An eight-pole servo motor needs a stator core 31 mm long, built from identical layers. The core is also the motor's outer wall.

- Rotor: 44.6 mm across, running gap 0.7 mm.
- Winding: a coil on each of twelve teeth, wound in place by a needle. Coils lie between radii 26.8 and 35.6, 2.7 mm thick on each flank, over 0.25 mm of slot insulation.
- Flux: each tooth carries up to 0.33 mWb, alternating at 400 Hz at top speed.
- Outside: 85 mm square. M6 screw heads on a 100 mm circle at 45° must pass along the corners.
- Clamping: four M4 screws at (±37.5, ±22.5). Alignment: two 4 mm spring pins at (22.5, 37.5) and (-22.5, -37.5).
- Uneven sheet thickness must not make the core lean.
- 5,000 motors a year, or about 310,000 layers.

At 400 Hz the iron must be thin and low in loss: M400-50A, 0.5 mm thick, 62 to a core. The number of sheets repays a progressive die.

A tooth 6.2 mm wide carries 0.33 mWb / (6.2 × 31 mm²) = 1.7 T. The yoke carries most between two teeth of opposite flux: with eight poles on twelve teeth, 1/√3 of a tooth's peak, or 0.19 mWb. It is at least 4.6 mm deep, so it stays within 0.19 mWb / (4.6 × 31 mm²) = 1.3 T even beside the screw holes. The bore is 46 mm, and each slot opens into it by 2.6 mm for the needle. Slot floors lie at 36.9 mm, outside the coils.

Corner channels clear the mounting screws and leave eight lobes. Four have 4.5 mm holes for the tie screws, and two have 4 mm holes that the pins grip.

All holes repeat after half a turn, so half of the pack can be turned by 180° to even out thickness. A notch 0.4 mm deep in one channel shows which way a sheet lies.

CAD program (FreeCAD, mm):

```python
"""Stator lamination."""

import math
import FreeCAD as App
import Part
from FreeCAD import Vector

SIDE = 85
HALF = SIDE / 2
CHANNEL_MOUTH = 27
CHANNEL_LEAN = 12
CHANNEL_R = 5
LOBE_R = 4
LOBE_OUT, LOBE_ASIDE = 37.5, 22.5
SCREW_PLACES = [(a * LOBE_OUT, b * LOBE_ASIDE) for a, b in ((1, 1), (-1, 1), (-1, -1), (1, -1))]
HOUSING_SCREW_PLACES = [(y, x) for x, y in SCREW_PLACES]
PIN_PLACES = HOUSING_SCREW_PLACES[::2]
M4_CLEAR = 4.5
PIN_D = 4
SHEET = 0.5
SLOTS = 12
STATOR_BORE = 46
TOOTH_W, TOOTH_ROOT, SLOT_FLOOR, SLOT_R = 6.2, 24.8, 36.9, 0.6
SLOT_MOUTH, TIP_END = 2.6, 24
MARK_W, MARK_DEPTH, MARK_HEIGHT = 3, 0.4, 35.7


def polar(radius, angle):
    return radius * math.cos(math.radians(angle)), radius * math.sin(math.radians(angle))


def turned(point, angle):
    (x, y), (c, s) = point, polar(1, angle)
    return x * c - y * s, x * s + y * c


def slope(angle):
    return math.tan(math.radians(angle))


def rounded(corners):
    """A face through corners (x, y) or (x, y, radius)."""
    points = [Vector(c[0], c[1], 0) for c in corners]
    edges = []
    starts, ends = [], []
    arcs = []
    for i, corner in enumerate(corners):
        point = points[i]
        if len(corner) == 2:
            starts.append(point)
            ends.append(point)
            arcs.append(None)
            continue
        radius = corner[2]
        back = (points[i - 1] - point).normalize()
        ahead = (points[(i + 1) % len(points)] - point).normalize()
        half_angle = back.getAngle(ahead) / 2
        reach = radius / math.tan(half_angle)
        middle = point + (back + ahead).normalize() * (radius / math.sin(half_angle) - radius)
        starts.append(point + back * reach)
        ends.append(point + ahead * reach)
        arcs.append(Part.Arc(starts[-1], middle, ends[-1]).toShape())
    for i, arc in enumerate(arcs):
        if arc:
            edges.append(arc)
        edges.append(Part.LineSegment(ends[i], starts[(i + 1) % len(starts)]).toShape())
    return Part.Face(Part.Wire(edges))


def body_corners():
    root = (CHANNEL_MOUTH + HALF * slope(CHANNEL_LEAN)) / (1 + slope(CHANNEL_LEAN))
    channel = [((HALF, CHANNEL_MOUTH), LOBE_R), ((root, root), CHANNEL_R), ((CHANNEL_MOUTH, HALF), LOBE_R)]
    return [(*turned(point, quarter), radius) for quarter in range(0, 360, 90) for point, radius in channel]


def slot_corners(angle):
    """One slot about its middle line at that angle, open into the bore."""
    half_pitch = 180 / SLOTS
    flank = [(STATOR_BORE / 2 - 1.5, -SLOT_MOUTH / 2), (TIP_END, -SLOT_MOUTH / 2),
             turned((TOOTH_ROOT, TOOTH_W / 2), -half_pitch), (*turned((SLOT_FLOOR, TOOTH_W / 2), -half_pitch), SLOT_R)]
    corners = [*flank, (SLOT_FLOOR / math.cos(math.radians(half_pitch)), 0, SLOT_R), *((c[0], -c[1], *c[2:]) for c in flank[::-1])]
    return [(*turned(c[:2], angle), *c[2:]) for c in corners]


TOOTH_ANGLES = [k * 360 / SLOTS for k in range(SLOTS)]
SLOT_ANGLES = [angle + 180 / SLOTS for angle in TOOTH_ANGLES]


def lamination_corners():
    """The body section with a marking notch in one channel, by which the two packs are turned against each other."""
    def on_wall(height, depth):
        return -(CHANNEL_MOUTH + (HALF - height) * slope(CHANNEL_LEAN) - depth), height

    high, low = MARK_HEIGHT + MARK_W / 2, MARK_HEIGHT - MARK_W / 2
    corners = body_corners()
    return [*corners[:4], on_wall(high, 0), on_wall(high - MARK_DEPTH, MARK_DEPTH), on_wall(low + MARK_DEPTH, MARK_DEPTH), on_wall(low, 0), *corners[4:]]


def stack(bore, height):
    body = rounded(lamination_corners()).extrude(Vector(0, 0, height))
    # The seam of the bore lies in a slot, so that each tooth tip is one face
    hole = Part.makeCylinder(bore / 2, height)
    hole.rotate(Vector(0, 0, 0), Vector(0, 0, 1), SLOT_ANGLES[0])
    holes = [hole]
    holes += [Part.makeCylinder(M4_CLEAR / 2, height, Vector(x, y, 0)) for x, y in SCREW_PLACES]
    holes += [Part.makeCylinder(PIN_D / 2, height, Vector(x, y, 0)) for x, y in PIN_PLACES]
    return body.cut(holes)


lamination = stack(STATOR_BORE, SHEET)
lamination = lamination.cut([rounded(slot_corners(angle)).extrude(Vector(0, 0, SHEET)) for angle in SLOT_ANGLES])

result = lamination
Part.show(result)
```
